- Sets the height of a feed roller that must stand 0.5 mm above a saw's table. One lies under each of the roller's two bearing blocks.
- Below: a milled steel post top, 40 x 128 mm.
- Above: the block's foot, 38 x 127 mm.
- Two M10 screws, 95 mm apart on the long centre line, pass through block and shim into the post. Datum: midway between them.
- Nominal gap between post and block: 1.5 mm. The fitter must be able to change it.
- Load: up to 2,500 N down, from a 250 kg bar at one end of the roller.
- Coolant splash.
- 800 a year.

Tolerances of post, block and roller add up, while the roller must stand only 0.5 mm proud. A loose plate that can be exchanged for another thickness is the simplest adjustment.

Cold-rolled DC01 sheet of 1.5 mm fills the nominal gap as bought, with no machining. The shim is laser cut, tumbled so that no burr holds the block up, and blackened against rust.

The outline is 38 x 126 mm with 8 mm corners. It stays 1 mm inside the post's edge all round, yet supports practically the whole foot. Over some 4,500 mm² the 2,500 N gives about 0.6 MPa, so the sheet does not settle.

Two 11 mm holes at 95 mm clear the M10 screws.

CAD program (OpenSCAD, mm):

```openscad
// Roller shim.

$fn = 96;

SHIM_T = 1.5;
PILLOW_BOLTS = 95;
ROLLER_POST_W = 40;
ROLLER_POST_L = 128;
eps = 0.01;

module holes(d, places, depth) {
    for (p = places)
        translate([p[0], p[1], p[2] - eps])
            cylinder(d = d, h = depth + 2 * eps);
}

module centred(w, h, radius) {
    offset(r = radius)
        square([w - 2 * radius, h - 2 * radius], center = true);
}

module roller_shim() {
    difference() {
        linear_extrude(SHIM_T)
            centred(ROLLER_POST_W - 2, ROLLER_POST_L - 2, 8);
        holes(11, [for (s = [-1, 1]) [0, s * PILLOW_BOLTS / 2, 0]], SHIM_T);
    }
}

roller_shim();
```
